We need the floor of a mobile robot's base, one a year. It carries the heavy electrics, about 7 kg, indoors.

Datum: x from the base's middle, y towards the rear, in mm. The floor lies on two rails, 20 wide, at y = -125 and 390, with M5 threads waiting at x = ±215. The base ends at y = -135 and 400. Wheel drives leave x = ±245 free.

Units on top, with 2 mm feet and M4 x 6 screws:
- control box, 3.5 kg: (±150,310)
- safety relay: (-110,73), (-110,187)
- contactors: (0,98), (0,162), (70,98), (70,162)
- wheel drivers: (-175,-92), (-175,-8), (160,-92), (160,-8)

The battery, 187 x 77 mm and 2.4 kg, is centred on (-13,-72). Two straps, 4.8 wide, at x = -75 and 45 pass round it and the front rail.

A flat plate does the whole job: 460 x 535 x 5 mm, laser-cut from 6061-T6, with R3 corners. The width leaves 15 mm or more to the wheel drives on each side.

The thickness comes from sag and thread. Between rails 515 mm apart, 7 kg of units and 3.3 kg of plate bend it about 0.5 mm. At 3 mm it would sag about 2 mm. The M4 screws reach 4 mm past the units' feet, so all of that length finds thread, and no nuts are needed below.

Twelve M4 holes are tapped through after cutting, and four 5.5 mm holes take the rail screws. Each strap needs only one window, 8 x 6 mm, just behind the battery, because its other side goes round the front edge.

The part in CadQuery (millimetres):

```python
"""Base tray."""

import cadquery as cq

BOTH = (-1, 1)
CLEAR = {2.5: 2.9, 3: 3.4, 4: 4.5, 5: 5.5, 6: 6.6}
BASE_FRONT = -135
BASE_REAR = 400
BASE_YS = (BASE_FRONT + 10, BASE_REAR - 10)
TRAY_W, TRAY_T, TRAY_CORNER, TRAY_SCREW_X = 460, 5, 3, 215
SAFETY_RELAY_AT, SAFETY_RELAY_SCREWS, CONTACTOR_XS, CONTACTOR_Y, CONTACTOR_SCREWS = (-110, 130), ((0, -57), (0, 57)), (70, 0), 130, ((0, -32), (0, 32))
BATTERY_AT, BATTERY_SIZE, BATTERY_TIE_XS = (-13, -72), (187, 77, 98), (-62, 58)
CONTROL_BOX_AT, CONTROL_BOX_SCREWS = (0, 310), ((-150, 0), (150, 0))
WHEEL_DRIVER_XS, WHEEL_DRIVER_Y, WHEEL_DRIVER_SCREWS = (-175, 160), -50, ((0, -42), (0, 42))


def shifted(at, points):
    return [(at[0] + x, at[1] + y) for x, y in points]


TRAY_SCREWS = [(side * TRAY_SCREW_X, y) for side in BOTH for y in BASE_YS]
TRAY_UNITS = (("Arm control box", CONTROL_BOX_AT, CONTROL_BOX_SCREWS), ("Safety relay", SAFETY_RELAY_AT, SAFETY_RELAY_SCREWS), *(("Wheel contactor", (x, CONTACTOR_Y), CONTACTOR_SCREWS) for x in CONTACTOR_XS),
              *(("Wheel driver", (x, WHEEL_DRIVER_Y), WHEEL_DRIVER_SCREWS) for x in WHEEL_DRIVER_XS))

tie_y = BATTERY_AT[1] + BATTERY_SIZE[1] / 2

tray = (
    cq.Workplane("XY")
    .moveTo(0, (BASE_FRONT + BASE_REAR) / 2)
    .rect(TRAY_W, BASE_REAR - BASE_FRONT)
    .extrude(-TRAY_T)
    .edges("|Z")
    .fillet(TRAY_CORNER)
)
tray = tray.cut(cq.Workplane("XY").pushPoints(TRAY_SCREWS).circle(CLEAR[5] / 2).extrude(-TRAY_T))
tray = tray.cut(
    cq.Workplane("XY")
    .pushPoints([(BATTERY_AT[0] + x, tie_y + 2.5) for x in BATTERY_TIE_XS])
    .rect(8, 6)
    .extrude(-TRAY_T)
)
# M4 threads at their major diameter
tray = tray.cut(
    cq.Workplane("XY")
    .pushPoints([p for _, at, points in TRAY_UNITS for p in shifted(at, points)])
    .circle(4 / 2)
    .extrude(-TRAY_T)
)

result = tray
```
